- Floor of a 16 kg indoor robot; carries everything else. 2,000 a year.
- Datum: drive axle's middle, x across, y forward. Underside 25 mm above the floor.
- About 4.6 kg, as ballast against a 30 N push 931 mm up.
- Room: a squarish oval 390 wide, from y −210 to 185.
- Tyres 150 x 35 at x ±165, axle 75 up.
- M5 drive bolts: (±124, ±33/±47).
- M6 caster posts: (±65, 138); front skids: x ±51, from y 110.
- M4: rear caster (±57, −189/−174), pillars (±86, 30), (±115, −138), skirt (±128, 128), (±135, −144), wheel covers (±166, ±76), skids (±43, −178/−156).
- Rear caster swings 33 about (0, −200).
- Battery 210 x 72 at (0, −64) leaves downward with straps and plug; M4 tray screws (±45, −17/−111).
- M3: boards (±70.5, 33.5/84.5), (±65.5, −147.5/−110.5); belly cover (±100, 80), (±30, 10), (±148, −110), (±80, −140); eight floor sensors along the edge (±170.1, −82.1), (±159.9, −103.9), (±86/±108, 128), (±149.5, 89.5), (±132.5, 106.5), (±70/±94, −167).
- M12 fuse holder: (−130, −120).
- Power switch and charging inserts in the rear skirt: x ±66 to ±104, behind y −181.

The brief wants a flat base that is also ballast. Mild steel does both, and a plate 8 mm thick weighs about 4.6 kg after its cut-outs.

That thickness takes threads directly, so 46 holes are tapped M3, M4 or M6 and need no nuts. The drives, pillars, rear caster and skirt are bolted through clearance holes. The outline, the large openings and the fuse hole are laser cut; the screw holes are drilled in a jig, tapped where needed, and the plate is zinc plated.

The wheel notches are 134 mm long and start at x 145. At the plate's top the tyre is 124 mm long, so it has about 5 mm at each end and 2.5 mm inboard. The battery's opening is 221 x 78 mm, with side slots for the pack's straps and a bay for its plug. A 70 mm wide round-ended notch leaves the rear caster 35 mm to swing in. The nose is cut straight at y 148, with a notch 106 mm wide for the front skids, and smaller notches let the floor sensors see down.

The model, in build123d:

```python
"""Chassis. Its underside lies on z = 0, 50 mm under the drive axle; the heights among the sizes are over the floor."""

from math import cos, hypot, radians, sin, tan
from build123d import *

REAR, FRONT = -1, 1
SIDES = (-1, 1)
BODY = [  # height, half width, depth behind the seam, depth before it, fullness behind, fullness before (2 is an ellipse)
    (16, 197, 213, 189, 2.1, 2.5),
    (55, 209, 227, 187, 2.2, 2.4),
    (95, 213, 209, 151, 2.3, 2.5),
    (140, 210, 168, 123, 2.3, 2.5),
    (200, 194, 126, 98, 2.4, 2.5),
    (280, 164, 99, 76, 2.4, 2.6),
    (370, 130, 81, 56, 2.4, 2.8),
    (460, 100, 66, 44, 2.3, 3.2),
    (550, 77, 54, 41, 2.2, 3.7),
    (630, 66, 48, 41, 2.2, 4.2),
    (700, 67, 47, 41, 2.2, 4.5),
    (760, 82, 57, 40, 2.2, 4.7),
    (815, 107, 82, 37, 2.2, 4.9),
    (865, 132, 109, 35, 2.2, 5),
    (915, 147, 122, 34, 2.2, 5),
    (960, 148, 114, 34, 2.2, 5),
    (1000, 135, 91, 33, 2.2, 5),
    (1030, 108, 67, 31, 2.2, 5),
    (1058, 62, 40, 26, 2.2, 5),
]
DRAFT = 1.5
HEAD_TILT = 11.5
NECK_Z, NECK_BLEND = 765, 90  # the seam turns back into the head's lean here
INSERT_X = 85
INSERT_WIDE = 34
SKIRT_SCREWS = {REAR: (135, -160), FRONT: (128, 144)}  # x, and y of the boss's mouth
CLEAR = {3: 3.4, 4: 4.5, 5: 5.5}  # clearance holes
THICK = 3
CHASSIS_Z, PLATE = 25, 8
FLOOR_Z = CHASSIS_Z + PLATE  # what stands on the chassis stands here
CHASSIS_NOSE = 148
PILLARS = [(s * x, y) for s in SIDES for x, y in ((86, 30), (115, -138))]
BELLY_SCREWS = [(s * x, y) for s in SIDES for x, y in ((100, 80), (30, 10), (148, -110), (80, -140))]
TRACK = 330
MOTOR_X = 141
BRACKET_BOLT_X = 124
BRACKET_BOLT_Y = (-47, -33, 33, 47)
COVER_SCREW_X = 166
COVER_SCREW_Y = 76
CASTER_TRAIL = 12
CASTER_Y = {REAR: -200, FRONT: 150}
CASTER_ROOM = 35  # radius kept free for the swing
HAT_SCREWS = [(s * 57, y) for s in SIDES for y in (-189, -174)]
GUIDE_X, GUIDE_Y = 65, CASTER_Y[FRONT] - CASTER_TRAIL  # the posts stand over the trailing wheel, so its load doesn't cock the bushes
SKID_X, SKID_Y, SKID_PITCH, SKID_PLAY = 43, {REAR: -167, FRONT: 147}, 22, 2.5
SKID_WIDE = 15
SKID_LONG = 74
BATTERY = (210, 72, 62)
BATTERY_Y = -64
TRAY_PITCH = (90, 94)
BATTERY_WAY = (221, 78)
PLUG_BAY = (20, 28)  # beside the pack's way, for its plug and leads
FUSE_AT = (-130, -120)
FUSE_HOLE = 12.5
STRAP_X = 85
STRAP_WIDE = 20
STRAP_SCREW = 50
SKIRT_FOOT = 16  # from a skirt bracket's upright to its screw
CONTROLLER, CONTROLLER_Y, POWER_BOARD, POWER_Y, BOARD_EDGE = (150, 60), 59, (140, 46), -129, 4.5
DROP_PITCH = 24
DROP_BORE = 12
DROP_X, DROP_Y, DROP_TURN = 165, -93, 65  # these two look straight down, and lie along the chassis's edge
LOOKOUT_X = 97
LOOKOUT_Y = 142
LOOKOUT_SCREW = 14
LOOKOUT_PITCH = 22
LOW_SENSORS = [(153, 110, 45), (82, -184, 180)]  # these hang through the chassis, tilted 65 degrees from straight down, and look out under the skirt: x and y of the bend, and the turn from straight ahead
LOW_WIDE = 34
LOW_SCREW = 17
LOW_SLOT, LOW_ROOM = (14.5, 26), 10  # the sensor's body and lead pass between the bracket's arms; the chassis ends this far behind the bend


def grid(pitch, x=0, y=0):
    """The four corners of a hole pattern."""
    return [(x + a * pitch[0] / 2, y + b * pitch[1] / 2) for a in SIDES for b in SIDES]


def through(rows):
    """The smooth curve through rows of (z, a, b, c), as a function of z."""
    curve = Edge.make_spline([Vector(*row[1:]) for row in rows], parameters=[row[0] for row in rows]).geom_adaptor()
    return lambda z: curve.Value(z).Coord()


body_sizes = through([row[:4] for row in BODY])
body_fullness = through([(row[0], *row[4:], row[0]) for row in BODY])


def seam(z):
    """y of the seam between the shells: upright through base and struts, then leaning back with the head."""
    rise = z - NECK_Z
    return -tan(radians(HEAD_TILT)) * (rise if rise > NECK_BLEND else max(rise + NECK_BLEND, 0) ** 2 / (4 * NECK_BLEND))


def oval(angle, fullness):
    """A point of the unit oval of that fullness."""
    c, s = cos(radians(angle)), sin(radians(angle))
    reach = (abs(c) ** fullness + abs(s) ** fullness) ** (-1 / fullness)
    return c * reach, s * reach


def skin(z, angle, side, under=0):
    """The point at height z on the rear or front skin, or that far under it; angle runs from 0 at +x to 180."""
    if under:
        start = z
        for _ in range(4):
            at = skin(start, angle, side)
            outward = (skin(start, angle + 0.01, side) - at).cross(skin(start + 0.01, angle, side) - at).normalized() * side
            start = z + under * outward.Z
        at -= outward * under
        return Vector(at.X, at.Y, z)
    half, *depths = body_sizes(z)
    c, s = oval(angle, body_fullness(z)[side > 0])
    lean = tan(radians(DRAFT)) * hypot(1, body_sizes(z + 1)[0] - half) * depths[side > 0] * s * (1 - s)
    return Vector((half - lean) * c, seam(z) + side * depths[side > 0] * s, z)


def board_holes(size, y=0):
    return grid([length - 2 * BOARD_EDGE for length in size], 0, y)


def screw_pairs(places, pitch, behind):
    """x, y of two screws side by side, that far behind each place."""
    points = [(place * Pos(s * pitch / 2, -behind)).position for place in places for s in SIDES]
    return [(round(p.X, 2), round(p.Y, 2)) for p in points]


BRACKET_BOLTS = [(s * BRACKET_BOLT_X, y) for s in SIDES for y in BRACKET_BOLT_Y]
BOARD_SCREWS = [*board_holes(CONTROLLER, CONTROLLER_Y), *board_holes(POWER_BOARD, POWER_Y)]
TRAY_SCREWS = grid(TRAY_PITCH, 0, BATTERY_Y)
COVER_SCREWS = grid((2 * COVER_SCREW_X, 2 * COVER_SCREW_Y))
SKIRT_BRACKETS = [(s * SKIRT_SCREWS[side][0], SKIRT_SCREWS[side][1], side) for side in (FRONT, REAR) for s in SIDES]
SKIRT_FEET = [(x, y - side * SKIRT_FOOT) for x, y, side in SKIRT_BRACKETS]
DROP_PLACES = [Pos(s * DROP_X, DROP_Y, FLOOR_Z) * Rot(0, 0, s * DROP_TURN) for s in SIDES]
LOOKOUT_PLACES = [Pos(s * LOOKOUT_X, LOOKOUT_Y, FLOOR_Z) for s in SIDES]
LOW_PLACES = [Pos(s * x, y, FLOOR_Z) * Rot(0, 0, -s * turn) for x, y, turn in LOW_SENSORS for s in SIDES]
DROP_SCREWS = screw_pairs(DROP_PLACES, DROP_PITCH, 0)
SENSOR_FEET = [*screw_pairs(LOOKOUT_PLACES, LOOKOUT_PITCH, LOOKOUT_SCREW), *screw_pairs(LOW_PLACES, DROP_PITCH, LOW_SCREW)]
GUIDES = [(s * GUIDE_X, GUIDE_Y) for s in SIDES]
SKID_SCREWS = {side: grid((2 * SKID_X, SKID_PITCH), 0, y) for side, y in SKID_Y.items()}
CHASSIS_CLEAR = {5: BRACKET_BOLTS, 4: [*PILLARS, *HAT_SCREWS, *SKIRT_FEET]}
CHASSIS_TAPPED = {6: GUIDES, 4: [*COVER_SCREWS, *TRAY_SCREWS, *SKID_SCREWS[REAR]], 3: [*BOARD_SCREWS, *BELLY_SCREWS, *DROP_SCREWS, *SENSOR_FEET]}
AHEAD = (Align.CENTER, Align.MIN)


def base_plan(z, under, nose, skids, holes):
    """The base's outline under the skin, cut off at its nose, notched for wheels, low sensors and the skids on the sides named, with holes of (diameter, places)."""
    with BuildSketch(mode=Mode.PRIVATE) as plan:
        with BuildLine():
            points = [skin(z, 10 * k, REAR, under) for k in range(18)] + [skin(z, 180 - 10 * k, FRONT, under) for k in range(18)]
            Spline(*((p.X, p.Y) for p in points), periodic=True)
        make_face()
        with Locations((0, nose)):
            Rectangle(2 * TRACK, 100, align=AHEAD, mode=Mode.SUBTRACT)
        with Locations(*((s * (MOTOR_X + THICK + 41), 0) for s in SIDES)):
            RectangleRounded(80, 134, 3, mode=Mode.SUBTRACT)
        with Locations(*((0, SKID_Y[side] + side * SKID_LONG / 2) for side in skids)):
            RectangleRounded(2 * (SKID_X + SKID_PLAY) + SKID_WIDE, 2 * (SKID_LONG + SKID_PLAY), 3, mode=Mode.SUBTRACT)
        with Locations(*(place * Pos(0, -LOW_ROOM, -FLOOR_Z) for place in LOW_PLACES)):
            RectangleRounded(LOW_WIDE + 2, 60, 2, align=AHEAD, mode=Mode.SUBTRACT)
        for d, places in holes:
            with Locations(*places):
                Circle(d / 2, mode=Mode.SUBTRACT)
    return plan.sketch


def chassis_blank():
    """The chassis as the laser leaves it."""
    plan = base_plan(CHASSIS_Z, 10, CHASSIS_NOSE, [FRONT], [(FUSE_HOLE, [FUSE_AT])])
    with BuildPart() as blank:
        extrude(plan, amount=PLATE, dir=(0, 0, 1))
        with BuildSketch(Plane((0, BATTERY_Y, 0))):  # the way for the battery, its straps and its plug
            RectangleRounded(*BATTERY_WAY, 3)
            with GridLocations(2 * STRAP_X, 0, 2, 1):
                RectangleRounded(STRAP_WIDE + 4, 2 * STRAP_SCREW + 18, 3)
            with Locations((-BATTERY[0] / 2, -BATTERY_WAY[1] / 2)):
                RectangleRounded(2 * PLUG_BAY[0], PLUG_BAY[1], 4, align=AHEAD)
        extrude(amount=PLATE, mode=Mode.SUBTRACT)
        with BuildSketch():  # notches for the rear caster, the inserts and the floor sensors
            with Locations((0, CASTER_Y[REAR] - 50)):
                SlotOverall(100 + 2 * CASTER_ROOM, 2 * CASTER_ROOM, rotation=90)
            with Locations(*((s * (INSERT_X + 2), -208) for s in SIDES)):
                RectangleRounded(INSERT_WIDE + 8, 60, 2)
            with Locations(*(place * Pos(0, -LOW_SLOT[1], -FLOOR_Z) for place in LOW_PLACES)):
                RectangleRounded(LOW_SLOT[0] + 1, LOW_SLOT[1], 3, align=AHEAD)
            with Locations(*(place * Pos(0, -DROP_BORE, -FLOOR_Z) for place in DROP_PLACES)):
                SlotOverall(3 * DROP_BORE, DROP_BORE, rotation=90)
        extrude(amount=PLATE, mode=Mode.SUBTRACT)
    return blank.part


with BuildPart() as chassis:
    add(chassis_blank())
    for d, places in (*((CLEAR[d], places) for d, places in CHASSIS_CLEAR.items()), *CHASSIS_TAPPED.items()):
        with Locations(*places):
            Hole(d / 2)

result = chassis.part
```
